The nose of a 12.5 kg robotic mower rolls on two swivelling wheels, and this part joins wheel and swivel. Heights are from the ground. The swivel is an upright steel stem of 8 mm, whose collar has its lower face at 67 mm; below the collar the stem is knurled. The wheel is 56 mm across and 24.4 mm wide over its hub; it turns on a 6 mm axle at a height of 28 mm, 12 mm behind the stem so that it trails. One wheel may carry 60 N, and 40 N sideways when the mower turns on the spot. The whole must swing round inside a radius of 42 mm. It runs in wet grass and sand. Yearly need: 40,000.

I mould it in PA6 with 30% glass, which is stiff, tough and doesn't rust. Two legs stand 25.2 mm apart at the axle, so the hub has 0.8 mm of play, and the crown's underside is 2.5 mm above the wheel.

The side load decides the legs. If one leg takes all 40 N at the axle, its root 30 mm higher sees 1,200 N mm. The legs are 3.4 mm thick and widen from 13.5 mm at the foot to 29 mm at the crown, which gives 22 MPa there. A leg as narrow at the root as at the foot would see more than twice that. But sharp inside corners between legs and crown could treble the 22 MPa to about 66 MPa, too much for wet nylon that bends at every turn of the mower. So both corners have a radius of 1.7 mm, half the wall: that keeps the peak down to about 33 MPa, and the radius ends 0.8 mm above the wheel.

A boss of 14.5 mm rises from the crown to the stem's collar, so the weight passes from collar to boss and the stem has 8.5 mm of plastic to sit in. Its bore is 0.06 mm tight. Two ribs tie the boss to the rear of the crown, over the trailing wheel. Slides form the 6.1 mm axle holes, so nothing is drilled.

The part in build123d (millimetres):

```python
"""Caster fork."""

import math
from build123d import *

SIDES = (1, -1)  # left, right
CUT, KEEP = Mode.SUBTRACT, Mode.INTERSECT
grip = 0.06  # by which the bore is tight on the steel stem, which is also knurled there
caster_r = 28
trail = 12
stem_d = 8
collar_z = (67, 69)
caster_axle_d = 6
fork_gap, fork_wall, fork_z = 12.6, 3.4, 58.5


def tan(degrees):
    return math.tan(math.radians(degrees))


def rect(x0, x1, y0, y1, r=0):
    x0, x1, y0, y1 = *sorted((x0, x1)), *sorted((y0, y1))
    return [(x1, y0, r), (x1, y1, r), (x0, y1, r), (x0, y0, r)]


def turns(corners):
    """Each corner with its radius and the directions that lead in and out."""
    points = [Vector(c[0], c[1]) for c in corners]
    for k, (p, c) in enumerate(zip(points, corners)):
        yield p, c[2] if len(c) > 2 else 0, (p - points[k - 1]).normalized(), (points[(k + 1) % len(points)] - p).normalized()


def inset(corners, d):
    """An outline moved inward by d."""
    hand, out = math.copysign(1, sum(a[0] * b[1] - a[1] * b[0] for a, b in zip(corners, corners[1:] + corners[:1]))), []
    for p, r, a, b in turns(corners):
        q = p + Vector(0, 0, hand).cross(a + b) * (d / (1 + a.dot(b)))
        out.append((q.X, q.Y, r and max(r - math.copysign(1, hand * a.cross(b).Z) * d, 0.3)))
    return out


def outline(corners, z=0):
    """A closed wire with rounded corners."""
    spans, edges, up = [], [], Vector(0, 0, z)
    for p, r, a, b in turns(corners):
        half = math.radians(a.get_angle(b)) / 2
        spans.append((p + up - a * r * math.tan(half), [p + up + (b - a).normalized() * r * (1 / math.cos(half) - 1)] if r else [], p + up + b * r * math.tan(half), b))
    for (start, middle, end, way), following in zip(spans, spans[1:] + spans[:1]):
        assert (following[0] - end).dot(way) > 0.01, f"corner radii overlap at {end}"
        edges += [Edge.make_three_point_arc(start, m, end) for m in middle] + [Edge.make_line(end, following[0])]
    return Wire(edges)


def stack(*levels):
    """Straight walls through outlines (corners, z)."""
    return Solid.make_loft([outline(corners, z) for corners, z in levels], ruled=True)


def drafted(corners, z0, z1, draft=1.0):
    """An outline at z0, drawn to z1 with its walls leaning in by the draft."""
    if not draft:
        return Solid.extrude(Face(outline(corners, z0)), (0, 0, z1 - z0))
    return stack((corners, z0), (inset(corners, abs(z1 - z0) * tan(draft)), z1))


def across(profile, y0=-260, y1=260):
    """A side profile (x, z, radius) drawn from y0 to y1."""
    return Plane.XZ * drafted(profile, -y0, -y1, 0)


def turned(*profile):
    """A profile (r, z, radius) revolved about Z."""
    return Solid.revolve(Plane.XZ * Face(outline(list(profile))), 360, Axis.Z)


def post(d, z0, z1, draft=1.0):
    """A round post, d across at z0, that narrows toward z1."""
    return turned((0, z0), (d / 2, z0), (d / 2 - abs(z1 - z0) * tan(draft), z1), (0, z1))


def pin(d, z0, z1):
    return post(d, z0, z1, 0)


def boss(d, tip, root):
    """A boss, d across at its tip."""
    return post(d, tip, root, -1)


def rib(a, b, root, tip, t=2.2, draft=0.7):
    """A rib from a to b, t thick at its root."""
    a, b = Vector(a), Vector(b)
    n = Vector(0, 0, 1).cross((b - a).normalized()) * (t / 2)
    return drafted([(p.X, p.Y) for p in (a - n, b - n, b + n, a + n)], root, tip, draft)


def fork_room():
    """The wheel's room; its rounded upper edges form the radius between legs and crown."""
    room = drafted(rect(-60, 40, -fork_gap - 0.15, fork_gap + 0.15), caster_r - 8, fork_z)
    return room.fillet(fork_wall / 2, room.edges().group_by(Axis.Z)[-1])


def fork_side():
    """It is widest where the legs meet the crown."""
    top, knee = fork_z + 4.5, fork_z + 0.1
    return [(-trail - 7, caster_r - 7, 6), (-trail + 6.5, caster_r - 7, 6), (8.1, knee), (8, top), (-trail - 9.1, top), (-trail - 9.2, knee)]


top = fork_z + 3.5
with BuildPart() as p:
    add(drafted(rect(-trail - 16, 9, -fork_gap - fork_wall - 0.15, fork_gap + fork_wall + 0.15), caster_r - 8, top))
    add(across(fork_side(), -30, 30), mode=KEEP)
    add(fork_room(), mode=CUT)
    add(boss(stem_d + 6.5, collar_z[0], fork_z + 1))
    add([rib((-6, s * 3), (-19, s * 9), top - 1, collar_z[0] - 1.5, 2.6) for s in SIDES])
    add([pin(stem_d - grip, fork_z - 2, collar_z[0] + 1), Pos(-trail, 0, caster_r) * Rot(90, 0, 0) * pin(caster_axle_d + 0.1, -20, 20)], mode=CUT)

result = p.part
```
